Between the piston rod of a press and the carrier of its hot head there is a gap to fill. The part that fills it passes on the full thrust, 1,217 N.

Take the carrier's top face as datum. The rod's end face is 20 above it with the press up; the rod is 16 in diameter, with an M10 thread 16 deep. A shim ring, 10 x 16 and nominally 1.5 thick, goes under the rod to take up its tolerance. An M10 x 45 countersunk screw comes up through the 12 mm carrier into the rod and clamps the stack. From 12 above the datum the part stands in a 25 mm hole in a fixed bridge, which it must not touch.

The carrier reaches about 92 °C, and as little of that as possible should get to the cylinder's seals. Quantity: 400 a year.

This is a plain thick tube, turned from bar, parted off and faced. Its length is what the stack leaves: 20 - 1.5 = 18.5 mm.

Stainless 303 turns well and conducts about a tenth as much heat as aluminium. With 285 mm² of section, the tube passes 16 x 0.000285 / 0.0185 = 0.25 W/K to the rod.

The bore is 11, a normal clearance for the M10 screw, which still gets 13 mm of thread in the rod. The outside is 22. That gives a broad foot on the carrier and leaves 1.5 mm all round in the bridge's hole. The smallest contact is at the shim, between the bore's chamfer, 11.4 in diameter, and the shim's edge at 16: 99 mm², so full thrust adds up to 12.3 MPa there. The screw presses much harder: at 15 kN, a usual preload for a stainless M10, it gives 152 MPa. Together that is 164 MPa, below the 205 or so at which 303 begins to yield.

Both outer edges have 0.5 mm chamfers, so that no burr there keeps the faces from seating. The bore's edges have chamfers too, since a burr on them would hold the tube off the shim or the carrier. These are only 0.2 mm, because they narrow the shim's seat: sharp edges would leave it 106 mm², 7% more.

CAD program (build123d, mm):

```python
"""Press ram."""

from collections import namedtuple
from build123d import *

RAM_SHIM_T = 1.5
Bore = namedtuple("Bore", "bore stroke side length pitch thread rod rod_thread deep shoulder port port_at")
PRESS = Bore(50, 60, 65.5, 105, 46.5, 8, 16, 10, 16, 8, 9.73, 8.2)  # compact cylinder to ISO 21287; ports G1/8
BRIDGE = (172, 188)
CARRIER = (148, 160)
ON = (Align.CENTER, Align.CENTER, Align.MIN)
CUT = Mode.SUBTRACT
CLEARANCE = {3: 3.4, 4: 4.5, 5: 5.5, 6: 6.6, 8: 9, 10: 11}  # ISO 273, medium
d = 22
screw = PRESS.rod_thread
length = BRIDGE[1] - PRESS.shoulder - RAM_SHIM_T - CARRIER[1]

with BuildPart() as tube:
    Cylinder(d / 2, length, align=ON)
    chamfer(tube.edges().filter_by(GeomType.CIRCLE), 0.5)
    Cylinder(CLEARANCE[screw] / 2, length, align=ON, mode=CUT)
    chamfer(tube.edges().filter_by(GeomType.CIRCLE).sort_by(SortBy.RADIUS)[:2], 0.2)  # the bore's edges: no burr on the seats

result = tube.part
```
